- Joins a work table to its guide blocks and belt, round a fixed drip cover; 600 a year.
- Datum: deck surface, midway between the rails; x across, y along the travel.
- Four guide blocks: tops at z = 12, centres (±24.5, ±27), 27 mm wide, M3 threads 15 along y by 20 across.
- Cover: underside z = 22; inner bosses from x = 39.5, down to z = 16; skirts x = 44.5 to 47, down to z = 7.5; top z = 24.
- Table plate: underside z = 25; M4 screws (±53.5, ±38), 4 mm dowels (±53.5, 0).
- Belt clamp: hangs from z = 16, 16 x 18 mm, from x = -3.35 to 12.65 and y = -9 to 9; M3 threads (-0.7, ±5.5), key access (5, 0).
- Home flag: on the front end, M3 at x = -20 and -14, z = 16.5.
- Buffers, 10 mm in diameter and 12 long, meet the ends at z = 16.5: the front at x = 24.5, the rear at x = -24.5.
- Belt wheels: 21 mm across, centred on x = 0, tops at z = 12.75, the idler's screw up to z = 15.15; the saddle's ends pass over them.
- Load: 98 N, up to 255 mm behind the middle.

Glue drips onto the cover, so the saddle can't pass through its top. It bridges the blocks, goes down inside the skirts, under them, and up outside to the table. I keep 1 mm to the cover inside and below, and 2 mm outside.

That leaves a neck only 3 mm high where bridge meets leg. With 98 N at the rear, the couple over the table screws is 98 x 255/76 = 329 N, half of it on each side. With the direct share, 189 N acts 15 mm out on half the neck's length: about 42 MPa, well inside 6061-T6.

The length of 90 mm just covers both blocks on a rail. The bridge is 9 mm thick, with sixteen M3 heads sunk 4 mm. A channel and a pocket clear belt and clamp, and a 2.6 mm hole lets a key reach the clamp's screw. Dowel holes bring the table back to its place.

It is milled from a block in two set-ups, since the profile and the seats must agree. On a three-axis mill the flag's threads, in the front end, take a third.

The model, in FreeCAD:

```python
"""Saddle."""

import FreeCAD as App
import Part
from FreeCAD import Vector

RIGHT = Vector(1, 0, 0)
UP = Vector(0, 0, 1)
SIDES = (-1, 1)
PITCH = {2: 0.4, 3: 0.5, 4: 0.7, 5: 0.8, 6: 1}
CLEARANCE = {2: 2.4, 3: 3.4, 4: 4.5, 5: 5.5, 6: 6.6, 8: 9}
COUNTERBORE = {3: 6, 4: 7.5, 5: 9.5, 6: 11}
SUNK_HEAD = {3: (6.72, 2), 4: (8.96, 2.5), 5: (11.2, 3)}  # diameter, key
PRESS = 0.02
DOWELS = {4: 12, 3: 8}  # ISO 2338, diameter and length; half is pressed into one piece, half slips into the next
DECK_T = 12
HOLDER_Z = 28
HOLDER_SCREW = (5.5, -0.7)
JAW_SCREW_Y = 5
KEY_HOLE = 2.6
FLAG_SCREW_Y = (5.5, 11.5)
FLAG_SCREW_Z = 4.5
RAILS = {  # width, height, waist, pitch, counterbore; block: width, length, steel length, height, gap, holes along and across, thread
    12: (12, 8, 10, 25, 4.5, 27, 34.7, 21.7, 13, 3, 15, 20, 3.5),
    9: (9, 6.5, 7.4, 20, 3.5, 20, 39.9, 29.9, 10, 2, 16, 15, 3)}
Y_SENSOR_X = -25.5
Y_RAIL_X = 24.5
Y_BLOCK_Y = 27
RAIL_SEAT = 1
SADDLE_L, SADDLE_X, SADDLE_H = 90, 58, 25
SADDLE_BRIDGE, SADDLE_LEG, SADDLE_TROUGH, SADDLE_LOW = (38.5, 21), (43.5, 15), (49, 6.5), 1
BELT_WAY, BELT_WAY_Z, HOLDER_POCKET = 11.6, HOLDER_Z - DECK_T, (26, 24, 3)
TABLE_SCREW = (53.5, 38)


def placed(hole, points, way=UP):
    """Copies of a hole at places on a face that looks along way."""
    turn = App.Rotation(UP, way)
    return [hole.transformed(App.Placement(point, turn).toMatrix()) for point in points]


def grid(xs, ys, zs):
    """All points of a pattern; each coordinate is one number or several."""
    xs, ys, zs = [v if isinstance(v, (list, tuple)) else [v] for v in (xs, ys, zs)]
    return [Vector(x, y, z) for x in xs for y in ys for z in zs]


def both(size, middle=0):
    return (middle - size, middle + size)


def drilled(d, depth):
    return Part.makeCylinder(d / 2, depth, Vector(0, 0, -depth))


def tapped(m, depth):
    """A blind thread, drilled three pitches deeper."""
    return drilled(m, depth).fuse(drilled(m - PITCH[m], depth + 3 * PITCH[m]))


def counterbored(m, sink, depth):
    return drilled(CLEARANCE[m], depth).fuse(drilled(COUNTERBORE[m], sink))


def countersunk(m, depth):
    sink = (SUNK_HEAD[m][0] - CLEARANCE[m]) / 2
    head = Part.makeCone(CLEARANCE[m] / 2, SUNK_HEAD[m][0] / 2, sink, Vector(0, 0, -sink))
    return drilled(CLEARANCE[m], depth).fuse(head)


def dowel_hole(d, fit):
    """Reamed blind over a deeper drilling."""
    return drilled(d + fit, DOWELS[d] / 2 + 1).fuse(drilled(d - 0.2, DOWELS[d] / 2 + 1.5))


def symmetric(half):
    return half + [(-x, z) for x, z in reversed(half)]


def block_holes(size, along, across):
    """Holes of all guide blocks of a carriage, along and across the rails."""
    return [a + s * RAILS[size][10] / 2 for a in along for s in SIDES], [a + s * RAILS[size][11] / 2 for a in both(across) for s in SIDES]


FLAG_SCREWS = grid(0, FLAG_SCREW_Y, FLAG_SCREW_Z)


def flag_seat(flag):
    return placed(tapped(3, 5), [flag.multVec(p) for p in FLAG_SCREWS], flag.Rotation.multVec(RIGHT))


def holder_seat(holder, wall):
    """Through the carriage over the belt holder: its two screws, countersunk, and the hole for the key."""
    screws = grid(both(HOLDER_SCREW[0]), HOLDER_SCREW[1], wall)
    key = Vector(0, JAW_SCREW_Y, wall)
    return (placed(countersunk(3, wall), [holder.multVec(p) for p in screws])
            + placed(drilled(KEY_HOLE, wall), [holder.multVec(key)]))


Y_BLOCK_Z = RAILS[12][8] - RAIL_SEAT
Y_FLAG = App.Placement(Vector(Y_SENSOR_X, -SADDLE_L / 2, Y_BLOCK_Z), App.Rotation(UP, -90))
Y_HOLDER = App.Placement(Vector(0, 0, BELT_WAY_Z), App.Rotation(UP, -90))
SADDLE_SCREWS = grid(*reversed(block_holes(12, both(Y_BLOCK_Y), Y_RAIL_X)), SADDLE_BRIDGE[1])
TABLE_SCREWS = grid(both(TABLE_SCREW[0]), both(TABLE_SCREW[1]), SADDLE_H)
TABLE_DOWELS = grid(both(TABLE_SCREW[0]), 0, SADDLE_H)


def saddle_section():
    """It bridges the rails, dips under the cover's skirts and rises outside them."""
    (bridge, top), (leg, knee), (riser, trough) = SADDLE_BRIDGE, SADDLE_LEG, SADDLE_TROUGH
    points = symmetric([(bridge, top), (bridge, knee), (leg, knee), (leg, trough), (riser, trough), (riser, SADDLE_H), (SADDLE_X, SADDLE_H),
                        (SADDLE_X, SADDLE_LOW), (bridge, SADDLE_LOW), (bridge, Y_BLOCK_Z), (BELT_WAY, Y_BLOCK_Z), (BELT_WAY, BELT_WAY_Z)])
    corners = [Vector(x, -SADDLE_L / 2, z) for x, z in points]
    return Part.Face(Part.makePolygon(corners + corners[:1]))


def holder_pocket():
    length, width, radius = HOLDER_POCKET
    pocket = Part.makeBox(length, width, BELT_WAY_Z - Y_BLOCK_Z, Vector(-length / 2, -width / 2, Y_BLOCK_Z))
    return pocket.makeFillet(radius, [e for e in pocket.Edges if e.BoundBox.ZLength > 1])


def make_saddle():
    saddle = saddle_section().extrude(Vector(0, SADDLE_L, 0))
    saddle = saddle.cut(holder_pocket()).removeSplitter()
    holes = placed(counterbored(3, 4, SADDLE_BRIDGE[1] - Y_BLOCK_Z), SADDLE_SCREWS)
    holes += holder_seat(Y_HOLDER, SADDLE_BRIDGE[1] - BELT_WAY_Z)
    holes += placed(tapped(4, 10), TABLE_SCREWS)
    holes += placed(dowel_hole(4, -PRESS), TABLE_DOWELS)
    holes += flag_seat(Y_FLAG)
    return saddle.cut(holes).removeSplitter()


result = make_saddle()
Part.show(result)
```
